A microscope's stage rides up and down on this part, which is fixed to four pads of the arm by M3 screws 20 mm to each side of the middle, 19.5 mm below and 51.5 mm above the focus pinion's axis. The stage's slide is a 60° dovetail, 24 mm wide at its neck and 5 mm deep, with its shoulder 11.3 mm ahead of the pads; with a gib 2 mm wide beside it, it spans 19.5 mm below to 51.5 mm above the axis and moves 13 mm down and 6.7 mm up, and its rack, 10 mm wide and from 11.5 mm below to 45.5 mm above, reaches back past the pads. Both ends of travel need stops for 250 N, the upper one adjustable, a hand adds 750 N mm of tilt, the arm leaves 50 mm of width and from 51 mm below to 60 mm above the axis, with a notch 7.6 mm wide in the shelf above through which a key reaches the upper stop from behind, and 4,000 are needed a year.

The slide must not rock under the hand, so it should never leave its guide. It needs 71 + 19.7 = 90.7 mm; the guide is 104 mm long. The 750 N mm then presses on the slide's ends, over about two thirds of its 71 mm, with 750 / 47 = 16 N.

The section is constant, so the guide is sawn from an aluminium 6063-T6 profile that already has the rough groove. Only the dovetail's faces and the slot are milled, and the part is anodised. It is 48 mm wide and 11 mm thick, with 6.3 mm left behind the groove. One flank stands back 2.15 mm for the gib, which four M2 screws from the side set without play.

A slot 15.2 mm wide lets the rack through to the pinion. Its lower end is the bottom stop, loaded with 250 / (10 x 5.8) = 4.3 MPa. For the upper stop an M3 screw comes down through the top end into the slot, so its height can be set on each microscope.

The part in CadQuery (millimetres):

```python
"""Focus guide. The focus pinion's axis is at y = 121, z = 129.5; the arm's pads are at y = 109, and the stage lies toward -y."""

import math
import cadquery as cq

WEB_Y = 109
LIMIT_Y = 106
GUIDE_Y, GUIDE_Z, RACK_Z, LIFT = 97.7, (84, 188), (118, 175), (-13, 6.7)  # a 1 mm slide is in focus at 6.5, with the 4x at 6.65 at most; the 40x would touch it at 6.9
SLOT_Z = (RACK_Z[0] + LIFT[0], RACK_Z[1] + LIFT[1] + 1.3)  # the limit screw stands 1.3 into the slot
FOCUS_WAY = (24, 5)
LAND = 0.6
GIB_ROOM, GIB_EDGE = 2.15, 0.4  # focus and stage run on greased brass gibs, set without play and locked
SIDES = (-1, 1)
PITCH = {2: 0.4, 3: 0.5}


def tan(angle):
    return math.tan(math.radians(angle))


def groove(guide):
    """The female dovetail for the stage's slide, with room for a gib on its +x flank; its face stands 0.3 off the slide's shoulder."""
    neck, depth = guide[0] / 2, guide[1]
    land = neck + (0.3 + LAND) / tan(60)
    half = [(land, 0.3), (land, 0.3 + LAND), (neck + depth / tan(60), depth)]
    return [(a + GIB_ROOM, b) for a, b in half] + [(-a, b) for a, b in half[::-1]]


def tapped(size, length):
    """A blind hole down from the origin along -Y, for a screw that goes in by length."""
    pitch = PITCH[size]
    thread, r = size / 2, (size - pitch) / 2
    tap_depth, depth = length + 2 * pitch, length + 4 * pitch + 0.1
    return (
        cq.Workplane("XY")
        .polyline([
            (0, 0.5),
            (thread, 0.5),
            (thread, -tap_depth),
            (r, -tap_depth),
            (r, -depth),
            (0, -depth - r / tan(118 / 2)),
        ])
        .close()
        .revolve(360, (0, 0, 0), (0, 1, 0))
    )


def focus_guide_section():
    return [
        (-24, GUIDE_Y + 0.3),
        (-24, WEB_Y),
        (24, WEB_Y),
        (24, GUIDE_Y + 0.3),
        *[(a, GUIDE_Y + b) for a, b in groove(FOCUS_WAY)],
    ]


result = (
    cq.Workplane("XY", origin=(0, 0, GUIDE_Z[0]))
    .polyline(focus_guide_section())
    .close()
    .extrude(GUIDE_Z[1] - GUIDE_Z[0])
)

slot = (
    cq.Workplane("XY", origin=(0, WEB_Y, sum(SLOT_Z) / 2))
    .box(15.2, 20, SLOT_Z[1] - SLOT_Z[0])
    .edges("|Y")
    .fillet(2.6)
)
result = result.cut(slot)

# on four milled pads
guide_hole = tapped(3, 7)
for x in SIDES:
    for z in (110, 181):
        result = result.cut(guide_hole.translate((x * 20, WEB_Y, z)))

# it stops the rack before the 40x meets the slide; thread-locked
limit_screw = (
    cq.Workplane("XY", origin=(0, LIMIT_Y, GUIDE_Z[1]))
    .circle(3 / 2)
    .extrude(-(GUIDE_Z[1] - SLOT_Z[1] + 2 * PITCH[3]))
)
result = result.cut(limit_screw)

# M2 set screws of the gib, from the side of the guide into the groove
gib_y = GUIDE_Y + (GIB_EDGE + FOCUS_WAY[1] - 0.1) / 2
gib_holes = (
    cq.Workplane("YZ", origin=(24, 0, 0))
    .pushPoints([(gib_y, z) for z in (94, 122, 146, 172)])
    .circle(2 / 2)
    .extrude(-(24 - FOCUS_WAY[0] / 2))
)
result = result.cut(gib_holes)
```
